- Takes 200 A from a 50 mm² class 5 copper cable and turns it through 90° into a socket.
- Datum: where the cable's axis (z, cable below) crosses the socket's axis (x).
- The socket's flat floor, 11.5 across, bears at x = 0.5, from the −x side. An M4 screw on the x axis reaches 5.6 mm past that face and is tightened to 2.5 Nm.
- Enters from below through a housing channel, 13.2 wide at the top and widening 0.5° a side, with a flat wall at x = 0.4 down to z = −23.7. The housing ends at z = −36.
- Crimp tooling: 14 barrel with a 10 bore, 20 deep, wholly outside the housing.
- A cable clamp grips the jacket from z = −59.5 down.
- 5 kA for 20 ms; up to 125 °C.
- 100,000 a year.

Full-section copper and a sound M4 thread are what count here. I turn the piece from half-hard ETP copper bar of the barrel's 14 mm size, then mill the flat and tap the head. The barrel alone is annealed, so that it crimps without cracking while the thread stays hard. Silver plating keeps the bolted face's resistance low.

The head is 13 across with a ball end that follows the channel's top. Cutting the flat at x = 0.5 leaves 60 mm² in the neck, more than the cable's 50. The thread runs right through the 6 mm behind the flat, enough for the screw's 5.6, and is countersunk so that no burr holds the joint open.

The barrel runs from z = −37 to −57, clear of housing and clamp, with 75 mm² of wall. A 2 mm hole near its closed end shows that the strands are fully in.

The part in FreeCAD (millimetres):

```python
"""Crimp terminal. Ball-ended head with a flat and a tapped hole, on a crimp barrel with a sight hole"""

import FreeCAD as App
import Part
from FreeCAD import Vector
from math import radians, sin, cos, tan

DRAFT = 0.5
SLOPE = tan(radians(DRAFT))
EDGE = 0.3
PLUG_L = 22
LEG_X = PLUG_L / 2
SLEEVE_HOLE = 4.5
SCREW_D = 4
HEAD_D, FLAT_X, FLAT_END = 13, 11.5, -24
BARREL_D, BARREL_BORE, BARREL_L, BARREL_END = 14, 10, 20, -57  # for a 50 mm2 conductor, IEC 60228 class 5
SIGHT_D, SIGHT_Z = 2, -39

head, top, bore = HEAD_D / 2, BARREL_END + BARREL_L, BARREL_BORE / 2
flat = FLAT_X - LEG_X

# Turned body, with the ball end and the barrel's bore
ball = Part.Arc(
    Vector(0, 0, head),
    Vector(head * sin(radians(45)), 0, head * cos(radians(45))),
    Vector(head, 0, 0),
).toShape()
outline = Part.makePolygon([
    Vector(head, 0, 0),
    Vector(head - SLOPE * top, 0, top),
    Vector(BARREL_D / 2, 0, top - EDGE),
    Vector(BARREL_D / 2, 0, BARREL_END),
    Vector(bore + 2 * EDGE, 0, BARREL_END),
    Vector(bore, 0, BARREL_END + 2 * EDGE),
    Vector(bore, 0, top),
    Vector(0, 0, top + bore * tan(radians(20))),
    Vector(0, 0, head),
])
profile = Part.Face(Part.Wire([ball] + outline.Edges))
part = profile.revolve(Vector(0, 0, 0), Vector(0, 0, 1), 360)

# Flat on the head
part = part.cut(Part.makeBox(HEAD_D + flat, 2 * HEAD_D, HEAD_D - FLAT_END, Vector(-HEAD_D, -HEAD_D, FLAT_END)))

# Screw hole, with a 90 degree countersink at the flat
start, along = Vector(flat, 0, 0), Vector(1, 0, 0)
part = part.cut(Part.makeCone(SLEEVE_HOLE / 2, SCREW_D / 2, (SLEEVE_HOLE - SCREW_D) / 2, start, along))
part = part.cut(Part.makeCylinder(SCREW_D / 2, HEAD_D, start, along))

# Sight hole, through one wall of the barrel
part = part.cut(Part.makeCylinder(SIGHT_D / 2, BARREL_D, Vector(0, 0, SIGHT_Z), Vector(-1, 0, 0)))

result = part
Part.show(result)
```
